This housing closes a small centrifugal pump on a spraying drone, which delivers 20 L/min of pesticide or fertiliser mix at 1.8 bar. From the joint face on the suction side, a 50 mm impeller turns between 1 and 17.5 mm, and the motor's face lies at 28 mm. The motor has a 6 mm shaft and three M3 threads at 20 mm radius; its screws go in from the chamber, each with a 7 mm bonded sealing washer under its head. The joint face meets a flange with an O-ring groove from 59.2 to 64.8 mm diameter and six M4 screws at 40 mm radius, the first 30° from the outlet. A hose union with an M14 thread, 22 mm long, enters radially 13 mm from the joint and seals on a face 54 mm from the axis. The shaft seal is 6 × 16 × 5 mm; any leak past it must drain before it reaches the motor. Pumps are mounted turned 48° either way from outlet-up, with the motor end 30° below level. Yearly need: 3,000.

Spray chemicals rule out most metals and many plastics. Glass-filled polypropylene resists them, and injection moulding forms chamber, seal seat and lugs together. A side core makes the outlet, which is then tapped M14 right through into the chamber.

The chamber is 58.4 mm across at the joint, 4 mm clear of the impeller. Its rim is 3.6 mm wide there, just enough to cover the O-ring groove. At 1.8 bar the end load inside the O-ring is about 540 N, or 90 N on each of six lugs. A plain round chamber with a radial outlet wastes some pressure against a true spiral, but one part then serves both sides of the aircraft.

The seal's seat is 5 mm deep and open to the pump chamber. Behind it come a 1.5 mm shoulder with an 8 mm hole, and then a drip chamber 3 mm deep. Two grooves, 1 mm deep, lead from the drip chamber to the outside. They lie 48° either side of the point opposite the outlet, so one always points down. A leak could still run down the sloping shaft to the motor, only 4.5 mm from the seal. So an FKM O-ring 5.5 × 1.5 mm goes on the shaft before the motor is fitted, and throws the leak outward to the grooves. It runs in the middle of the drip chamber, with 0.75 mm free on either side.

At 1.8 bar, up to 31 N on the 173 mm² between shaft and seat pushes the seal toward the motor, so the shoulder is on that side. On the impeller's side it would leave the seal to its press fit in a plastic that creeps, and a seal that slid back would fill the drip chamber. Even with all 31 N at the edge of its hole, 4 mm from its root, the shoulder is bent to less than 7 MPa, a small part of the plastic's strength. The seal is pressed in from the pump chamber, before the motor and the impeller are fitted.

The part in CadQuery (millimetres):

```python
"""Volute. The joint face is at z = 70 and the motor's face at z = 98; the outlet points to +x."""

from math import cos, radians, sin, tan
import cadquery as cq

CLEAR = {3: 3.4, 4: 4.5, 5: 5.5, 6: 6.6}
PUMP_CLOCK = 48
PUMP_JOINT = 70
PUMP_OUTLET = 83
PUMP_BACK = 98
WEEP_ANGLES = (180 - PUMP_CLOCK, 180 + PUMP_CLOCK)


def slope(angle):
    return tan(radians(angle))


def turned(profile):
    """Revolves (radius, height) about the z axis."""
    return cq.Workplane("XZ").polyline(profile).close().revolve(360, (0, 0, 0), (0, 1, 0))


def rod(at, along, d, length, draft):
    """A round boss or pocket, which narrows by its draft."""
    cone = cq.Solid.makeCone(d / 2, d / 2 - length * slope(draft), length, cq.Vector(*at), cq.Vector(*along))
    return cq.Workplane(obj=cone)


def drafted(u0, u1, width, z, height, draft, angle):
    """A radial bar raised (or sunk) from height z, its sides leaning in by the draft."""
    shift = abs(height) * slope(draft)
    return (
        cq.Workplane("XY", origin=((u0 + u1) / 2, 0, z))
        .rect(u1 - u0, width)
        .workplane(offset=height)
        .rect(u1 - u0 - 2 * shift, width - 2 * shift)
        .loft(ruled=True)
        .rotate((0, 0, 0), (0, 0, 1), angle)
    )


def volute_core():
    """The side core that forms the delivery passage."""
    return rod((100, 0, PUMP_OUTLET), (-1, 0, 0), 12.6, 72, 0.6)


VOLUTE_PORT = 54


def volute_moulding():
    volute = turned([(0, PUMP_JOINT), (32.8, PUMP_JOINT), (33, PUMP_OUTLET), (32.6, PUMP_BACK), (0, PUMP_BACK)])
    outlet = (
        cq.Workplane("XY", origin=(0, 0, PUMP_OUTLET))
        .polyline([(20, 0), (20, 10), (VOLUTE_PORT - 0.1, 10), (VOLUTE_PORT + 0.1, 0)])
        .close()
        .revolve(360, (0, 0, 0), (1, 0, 0))
    )
    volute = volute.union(outlet)

    for a in range(30, 360, 60):
        x, y = 40 * cos(radians(a)), 40 * sin(radians(a))
        volute = (
            volute
            .union(rod((x, y, PUMP_OUTLET), (0, 0, -1), 9.4, PUMP_OUTLET - PUMP_JOINT, 1))
            .union(drafted(31, 37, 3.2, PUMP_OUTLET, PUMP_JOINT - PUMP_OUTLET, 1, a))
            .cut(rod((x, y, PUMP_JOINT), (0, 0, 1), CLEAR[4], 14, 0.6))
        )

    # seat of a shaft seal 6 x 16 x 5, its shoulder, and the weep chamber, where an O-ring on the shaft throws off leaks
    volute = volute.cut(turned([
        (0, PUMP_JOINT), (29.2, PUMP_JOINT), (28.8, PUMP_BACK - 3), (11, PUMP_BACK - 3),
        (10.8, PUMP_BACK - 9.5), (8, PUMP_BACK - 9.5), (8, PUMP_BACK - 4.5), (4, PUMP_BACK - 4.5),
        (4, PUMP_BACK - 3), (8, PUMP_BACK - 3), (8, PUMP_BACK), (0, PUMP_BACK),
    ]))
    for a in WEEP_ANGLES:
        volute = volute.cut(drafted(7, 35, 3, PUMP_BACK, -1, 5, a))
    volute = volute.cut(volute_core())

    motor_screws = (
        cq.Workplane("XY", origin=(0, 0, PUMP_BACK))
        .polarArray(20, 60, 360, 3)
        .circle(CLEAR[3] / 2)
        .extrude(-3)
    )
    return volute.cut(motor_screws)


blank = volute_moulding()

# the tap runs right through into the chamber
thread = cq.Workplane("YZ", origin=(VOLUTE_PORT, 0, PUMP_OUTLET)).circle(14 / 2).extrude(-30)

result = blank.cut(thread)
```
